- Hides the screw heads and grease plugs in the outer side of a robot's upper arm link, and comes off for greasing.
- The link's outline, from the shoulder axis: a round end of radius 64 there, another of radius 52.5 at the elbow axis 250 mm above, and a straight front edge touching both. The rear edge is straight, 17 mm behind the line of the axes, with hollow radii of 20 into the ends.
- The link's sides draft by 1° over 28 mm, and its outer edge is rounded by 5 mm.
- Open wells of radius 56 and 44.5 surround the two axes.
- M4 threads, 10 deep: on both axes, and 24.5 mm forward at a height of 125.5.
- It swings with the arm in dust and oil mist. No load but a hand's push.
- Yearly need: 200.

A lid with no load and a flat seat can be flat sheet. I cut it by laser from 2 mm 5052, which needs no tool, and paint it.

The outline follows the link, set in by 5.5 mm: 5 for the rounded edge and 0.5 for the draft. That gives end radii of 58.5 and 47, so the sheet ends where the flat land ends. The land round each well is then 58.5 − 56 = 2.5 mm wide, of which the sheet's chamfer leaves 2 mm to rest on.

Three 4.5 mm holes match the threads. The two on the axes hold the sheet in the middle of the wells, where it would otherwise span 112 and 89 mm unsupported. The third holds it down at mid-length.

Both outer edges are chamfered by 0.5 mm, because the cover moves past people's hands and is handled at each greasing.

CAD program (CadQuery, mm):

```python
"""Drive link cover."""

import math
import cadquery as cq

UPPER_ARM = 250
EDGE_BREAK = 0.5  # on edges that a hand meets
CLEAR = {3: 3.4, 4: 4.5, 5: 5.5, 6: 6.6, 8: 8.5, 12: 13.5}
BULGE_R = 65
LINK_BACK, LINK_NECK = 17, 20
DRIVE_COVER_T, DRIVE_COVER_SCREWS = 2, [(0, 0), (-24.5, 125.5), (0, UPPER_ARM)]
ELBOW_R = 52.5


def polar(r, angle):
    return r * math.cos(math.radians(angle)), r * math.sin(math.radians(angle))


def link_outline(plane, low, high, inset=0):
    """Two round ends, a straight front edge and a set-back rear edge."""
    slant = math.degrees(math.asin((low - high) / UPPER_ARM))
    (y0, z0), (y1, z1) = polar(low - inset, 180 - slant), polar(high - inset, 180 - slant)
    back, neck = LINK_BACK - inset, LINK_NECK + inset
    rise = [math.sqrt((r + LINK_NECK) ** 2 - (back + neck) ** 2) for r in (low, high)]
    share = [(r - inset) / (r + LINK_NECK) for r in (low, high)]
    return (
        cq.Workplane(plane)
        .moveTo(y0, z0)
        .threePointArc((0, inset - low), ((back + neck) * share[0], rise[0] * share[0]))
        .radiusArc((back, rise[0]), neck)
        .lineTo(back, UPPER_ARM - rise[1])
        .radiusArc(((back + neck) * share[1], UPPER_ARM - rise[1] * share[1]), neck)
        .threePointArc((0, UPPER_ARM + high - inset), (y1, UPPER_ARM + z1))
        .close()
    )


cover = (
    link_outline("XY", BULGE_R - 1, ELBOW_R, 5.5)
    .extrude(DRIVE_COVER_T)
    .faces("|Z")
    .edges()
    .chamfer(EDGE_BREAK)
)
screw_holes = (
    cq.Workplane("XY")
    .pushPoints(DRIVE_COVER_SCREWS)
    .circle(CLEAR[4] / 2)
    .extrude(DRIVE_COVER_T)
)

result = cover.cut(screw_holes)
```
